An infrared receiver looks down at the mat while a lamp shines right beside it. We want a shade that keeps the lamp's direct light off the receiver and holds the receiver straight during soldering.

Origin: midway between the receiver's two leads, on the face of the upright board; y up, z away from the board. The leads are 0.8 mm thick, 2.54 apart in x. The receiver's body is 5 mm across, its axis at z 3.5, and it reaches from y 2.9 down to −7.7, with the mat 3.2 mm lower. It goes in from the front, after the shade. The board is 1.6 thick and has a 1.5 mm hole at y −2.8.

The lamp, also 5 mm across, is centred 7.8 mm to one side. On the other side a screw head of 5.6 mm sits at x 6.7, y 5. Yearly quantity 20,000.

The receiver arrives from the front and must see the mat, so the shade is a trough, open at the front and at the bottom. That shape also leaves a simple mould without slides. Black ABS blocks the light.

The block is 7.4 mm wide. It leaves 1.6 mm to the lamp and clears the screw head, with side walls of about 1 mm round a 5.25 mm channel. The walls end level with the lens, at y −7.7, so the lamp can't shine in from the side below the body.

They are 6 mm deep, level with the front of the body (3.5 + 2.5). The lamp reaches just as far forward, so it can't shine straight in over the wall. Walls of 4.2 mm, just past the receiver's axis, would leave the front 1.8 mm of the body open to it. How much stray light still enters is to be tested.

The channel's floor is 1 mm thick and carries the receiver at its height. Two 1 mm holes guide the leads. A tapered peg, 1.4 mm at its foot, enters the board's hole; with the leads it stops the shade from turning.

The model, in FreeCAD:

```python
"""Side hood."""

import math

import FreeCAD as App
import Part
from FreeCAD import Vector

DRAFT = 0.6
PCB_T = 1.6
PIN_PITCH, PIN_HOLE = 2.54, 1
OPTIC_Y = -2.4
OPTIC_END = -10.1
SMALL_OPTIC = 5
OPTIC_Z = 1
SMALL_HOOD = (7.4, 6, 0.9)  # the depth is level with the receiver's front
HOOD_PEG_D, HOOD_PEG_Y = 1.4, -5.2


def row(count, pitch, middle=0.0):
    return [middle + (k - (count - 1) / 2) * pitch for k in range(count)]


def outline(centres, radius, z):
    """Equal arcs about the centres, counter-clockwise from +x, joined by lines."""
    turn = 2 * math.pi / len(centres)
    arcs = [
        Part.ArcOfCircle(
            Part.Circle(Vector(x, y, z), Vector(0, 0, 1), radius), k * turn, (k + 1) * turn
        )
        for k, (x, y) in enumerate(centres)
    ]
    edges = []
    for arc, following in zip(arcs, arcs[1:] + arcs[:1]):
        edges.append(arc.toShape())
        edges.append(Part.LineSegment(arc.EndPoint, following.StartPoint).toShape())
    return Part.Wire(edges)


size = SMALL_HOOD
d = SMALL_OPTIC

width, depth, end = size
top, bottom = end - OPTIC_Y + 0.8, OPTIC_END - OPTIC_Y
slope = math.tan(math.radians(DRAFT))

x = width / 2 - 0.8
corners = [(x, top - 0.8), (-x, top - 0.8), (-x, bottom + 0.8), (x, bottom + 0.8)]
shade = Part.makeLoft(
    [outline(corners, 0.8, 0), outline(corners, 0.8 - depth * slope, depth)], True, True
)
shade = shade.makeFillet(0.35, [e for e in shade.Edges if e.CenterOfMass.z > depth - 0.01])

slot_ends = [(0, 0.4), (0, bottom)]
slot_r = (d + 0.25) / 2
slot_top = depth + 0.5
slot = Part.makeLoft(
    [
        outline(slot_ends, slot_r - (slot_top - OPTIC_Z) * slope, OPTIC_Z),
        outline(slot_ends, slot_r, slot_top),
    ],
    True,
    True,
)
shade = shade.cut(slot)

peg_h = PCB_T - 0.2
peg = Part.makeCone(
    HOOD_PEG_D / 2 - 0.15, HOOD_PEG_D / 2, peg_h, Vector(0, HOOD_PEG_Y - OPTIC_Y, -peg_h)
)
shade = shade.fuse(peg).removeSplitter()

for x in row(2, PIN_PITCH):
    shade = shade.cut(Part.makeCylinder(PIN_HOLE / 2, depth + 2, Vector(x, 0, -1)))

result = shade
Part.show(result)
```
